We need the piece that joins a screw's bearing block to the motor plate and surrounds the coupling. Datum: the screw axis and the block's rear face, x 0.

A disc of 45.96 mm diameter, true to the bearings, stands out of the block to x 4.4. Around it are four M5 threads, 9 mm deep, at 21.5 mm sideways and 23.5 mm up and down. The motor plate's front face is at x 43; it has a 50 mm bore and four holes for M4 at 25.5 mm sideways and 15.5 mm up and down. The coupling is 32 mm in diameter, from x 10 to 40. Its clamp screws, 11 mm to one side at x 14.5 and 35.5, are tightened from above.

A U-shaped lid of 1.5 mm sheet goes over top and sides, with one M3 screw in each side. The piece holds a 1 kg motor with 1.91 N·m peak torque. Stay within 35 mm sideways and upward, and 45 mm downward. 1,500 a year.

Motor and screw must share one axis, so both centring diameters are cut in one set-up: a 46 mm bore that fits over the disc, and a 3 mm long spigot for the plate's 50 mm bore, each with 0.04 mm of play. The rest is 43 mm of hollow 6063-T6 extrusion; the spigot is cut from the same piece, so this is sawn a little over 46 mm long. The bore leaves 7 mm round the coupling.

The M5 screws go in from the motor end, before the plate is fitted. Their heads sink 34.5 mm deep and clamp an 8.5 mm flange, so a 16 mm screw reaches 7.5 mm into the block. The M4 threads for the plate lie nearer to mid-height, with 2.4 mm of metal to these holes.

A window of 37 x 30 mm in the top reaches both clamp screws. The sides step in by 1.5 mm, so the lid lies flush with the foot of the housing. From 6 mm above the axis they draw in a little further, clear of the lid's bends.

The model, in CadQuery:

```python
"""Coupling housing."""

import cadquery as cq

LEAD_IN = 0.5
SIDES = (-1, 1)
PITCH = {3: 0.5, 4: 0.7, 5: 0.8, 6: 1.0, 8: 1.25}
TAP_DRILL = {3: 2.5, 4: 3.3, 5: 4.2, 6: 5.0, 8: 6.8}
CLEAR = {3: 3.4, 4: 4.5, 5: 5.5}
COUNTERBORE = {4: (7.5, 4.5), 5: (9, 5.5)}
RUN_OUT = 2  # pitches drilled past a blind thread
SPIGOT_PLAY = 0.04  # comes off each spigot
HOUSING_L, HOUSING_Y, HOUSING_TOP, HOUSING_BOTTOM, SILL_Z = 43, 31, 31, -38, -32  # heights from the screw's axis
HOOD_T = 1.5
HOOD_GAP = 0.3
HOOD_SEAT_Z = 6
HOUSING_BORE, HOUSING_SPIGOT = 46, 3
HOUSING_HOLES = [(sy * 21.5, sz * 23.5) for sy in SIDES for sz in SIDES]
HOUSING_FLANGE = 8.5
WINDOW_L, WINDOW_W, WINDOW_R, WINDOW_FLOOR = 37, 30, 5.5, 15  # reaches the coupling's screws
PLATE_CORNER = 2
PLATE_HOLES = [(sy * 25.5, sz * 15.5) for sy in SIDES for sz in SIDES]
PLATE_THREAD = 11.5
PILOT_D = 50


def both_sides(half):
    """A symmetric outline from its right half; corners are (across, up)."""
    return half + [(-u, v) for u, v in reversed(half)]


def drilled_depth(m, depth):
    return depth + RUN_OUT * PITCH[m]


HOUSING_HALF = [(HOUSING_Y, HOUSING_BOTTOM), (HOUSING_Y, SILL_Z), (HOUSING_Y - HOOD_T, SILL_Z), (HOUSING_Y - HOOD_T, HOOD_SEAT_Z),
                (HOUSING_Y - HOOD_T - HOOD_GAP, HOUSING_TOP - HOOD_T - HOOD_GAP)]

rear = cq.Workplane("YZ", origin=(HOUSING_L, 0, 0))

part = (
    cq.Workplane("YZ")
    .polyline(both_sides(HOUSING_HALF))
    .close()
    .extrude(HOUSING_L)
    .edges("|X and (<Y or >Y) and (not <Z)")
    .fillet(0.5)
    .edges("|X and <Z")
    .fillet(PLATE_CORNER)
    .edges("|X and >Z")
    .fillet(2)
)

# spigot and bore
part = (
    part.copyWorkplane(rear)
    .circle((PILOT_D - SPIGOT_PLAY) / 2)
    .extrude(HOUSING_SPIGOT)
    .faces(">X")
    .edges()
    .chamfer(LEAD_IN)
    .copyWorkplane(cq.Workplane("YZ"))
    .circle(HOUSING_BORE / 2)
    .cutBlind(HOUSING_L + HOUSING_SPIGOT)
    .faces("<X")
    .edges(cq.selectors.RadiusNthSelector(-1))
    .chamfer(LEAD_IN)
)

window = (
    cq.Workplane("XY", origin=(HOUSING_L / 2, 0, WINDOW_FLOOR))
    .rect(WINDOW_L, WINDOW_W)
    .extrude(HOUSING_TOP)
    .edges("|Z")
    .fillet(WINDOW_R)
)
part = part.cut(window)

# screw holes from the rear
part = (
    part.copyWorkplane(rear)
    .pushPoints(HOUSING_HOLES)
    .cboreHole(CLEAR[5], COUNTERBORE[5][0], HOUSING_L - HOUSING_FLANGE, HOUSING_L)
    .copyWorkplane(rear)
    .pushPoints(PLATE_HOLES)
    .cboreHole(TAP_DRILL[4], 4, PLATE_THREAD, drilled_depth(4, PLATE_THREAD))
)

# the hood's screw holes, one in each side
hood_holes = (
    cq.Workplane("XZ", origin=(HOUSING_L / 2, 0, 0))
    .circle(3 / 2)
    .extrude(HOUSING_Y, both=True)
)
part = part.cut(hood_holes)

result = part
```
